Please design the innermost shaft of a robot wrist. It runs inside a turning tube with an 18 mm bore and links a small motor to a bevel gear.

From the motor end: a coupling sleeve with a 14 mm bore covers the first 21 mm, and must slide on by hand over a 5 × 5 × 18 key. A 12 × 24 × 6 ball bearing sits at 341 to 347 mm and locates the shaft both ways. A 4 mm spacer and a 1 mm shim follow. Then comes the bevel gear, its bore ground to 11.99 mm for a press fit, from 352 to 368 mm, with a 4 × 4 × 12 key; something must keep it from sliding off the end.

Peak torque 10 N m, 5,600 rpm, in gear oil. Quantity: 300 a year.

The tube's bore limits the shaft. Bright bar of 15.875 mm leaves 1 mm all round, and between coupling and bearing it can stay as drawn. Over that span of about 330 mm it whirls near 17,000 rpm, three times its top speed.

At the motor end the seat is 13.97 mm, so the coupling slides on and the key alone takes the torque: about 55 MPa on its side. At the other end the shaft steps down to 12.01 mm. The step is the bearing's shoulder. Bearing, spacer, shim and gear stack against it, and one circlip at 368 mm holds them all. The shaft runs on 3 mm past the gear so that the circlip's groove has metal behind it. The shim is picked to suit the gear's mounting distance. The usual 1.1 mm groove would take the 1 mm circlip only with shims up to 1.1 mm, and then without play. So the groove is 1.5 mm wide, from 368 to 369.5 mm: a shim of 1.4 mm still leaves the circlip its usual 0.1 mm of play, and 1.5 mm of metal stays behind it. With thinner shims the circlip has more play, but the press fit keeps the gear against the shim.

The gear overhangs the bearing, so it bends the shaft as well. At peak torque its teeth push with 595 N along the turn and up to 316 N toward the axis, 670 N in all, 23 mm past the bearing's middle. These 15.6 N m bend the 12 mm seat with 92 MPa, to and fro at every turn. The weakest place is the sharp corner at the bearing's shoulder, which about doubles that to 185 MPa; a ground shaft of unhardened C45 endures about 250. In the small keyway a 9.5 mm core sees 59 MPa of torsion and about 110 of bending, together 150, against a yield point of 340. C45 bears both unhardened. The shaft is turned, its keyways milled in V-blocks, and its seats ground.

The part in FreeCAD (millimetres):

```python
"""Inner shaft, along Z. Its motor end lies at Z = 941, so a place measured from that end is Z less 941."""

import FreeCAD as App
import Part
from FreeCAD import Vector

ARM_L = 1575
K5 = 0.01
SLIP = 0.03
LEAD_IN = 0.5
# DIN 6885 A: width, length, depth in the shaft
KEY_4 = (4, 12, 2.5)
LONG_KEY_5 = (5, 18, 3)
CLIP_GROOVE, CLIP_SLOT = 11.5, 1.1  # DIN 471, for a shaft of 12
CLIP_END = 3  # a shaft stands so far out of a hub that a circlip holds
SHIM = 1  # DIN 988, behind each mitre gear; picked in steps of 0.1 to suit the mounting distance, measured with the shaft drawn toward the apex
SHIM_ROOM = 0.4  # a shim may be so much thicker, so the groove of the gear's circlip is so much wider than its slot
HAND_MOTOR_REACH = 25
MOTOR_6_X = 915
BELT_C = 250
MITRE_FRONT, MITRE_BACK = 16, 32  # front and back: from the apex

APEX_X = ARM_L - BELT_C
TUBE_END = APEX_X - MITRE_BACK - SHIM
PILOT_SPACER = 4
PILOT_BEARING_X = TUBE_END - PILOT_SPACER - 6  # between a shoulder and a circlip in the tube, it holds the inner shaft both ways
INNER_X = MOTOR_6_X + HAND_MOTOR_REACH + 1


def keyway(key, d, z):
    """The room of a round-ended keyway on the +X side of a shaft, with its middle at z."""
    w, length, sunk = key
    x = d / 2 - sunk
    r = w / 2
    low, high = z - length / 2 + r, z + length / 2 - r
    a, b = Vector(x, -r, low), Vector(x, -r, high)
    c, e = Vector(x, r, high), Vector(x, r, low)
    outline = Part.Wire([
        Part.LineSegment(a, b).toShape(),
        Part.Arc(b, Vector(x, 0, high + r), c).toShape(),
        Part.LineSegment(c, e).toShape(),
        Part.Arc(e, Vector(x, 0, low - r), a).toShape(),
    ])
    return Part.Face(outline).extrude(Vector(sunk + 0.5, 0, 0))


motor_r = (14 - SLIP) / 2
body_r = 15.875 / 2
gear_r = (12 + K5) / 2
shoulder = INNER_X + 25
end = APEX_X - MITRE_FRONT + CLIP_END
groove = APEX_X - MITRE_FRONT
groove_end = groove + CLIP_SLOT + SHIM_ROOM

# Radius and Z along the stepped outside, with every free edge chamfered
line = [
    (0, INNER_X),
    (motor_r - LEAD_IN, INNER_X),
    (motor_r, INNER_X + LEAD_IN),
    (motor_r, shoulder),
    (body_r - LEAD_IN, shoulder),
    (body_r, shoulder + LEAD_IN),
    (body_r, PILOT_BEARING_X - LEAD_IN),
    (body_r - LEAD_IN, PILOT_BEARING_X),
    (gear_r, PILOT_BEARING_X),
    (gear_r, groove),
    (CLIP_GROOVE / 2, groove),
    (CLIP_GROOVE / 2, groove_end),
    (gear_r, groove_end),
    (gear_r, end - LEAD_IN),
    (gear_r - LEAD_IN, end),
    (0, end),
]
profile = Part.Face(Part.makePolygon([Vector(r, 0, z) for r, z in line + line[:1]]))
shaft = profile.revolve(Vector(0, 0, 0), Vector(0, 0, 1), 360)

result = shaft.cut(keyway(LONG_KEY_5, 14, INNER_X + 11)).cut(keyway(KEY_4, 12, APEX_X - 24))
Part.show(result)
```
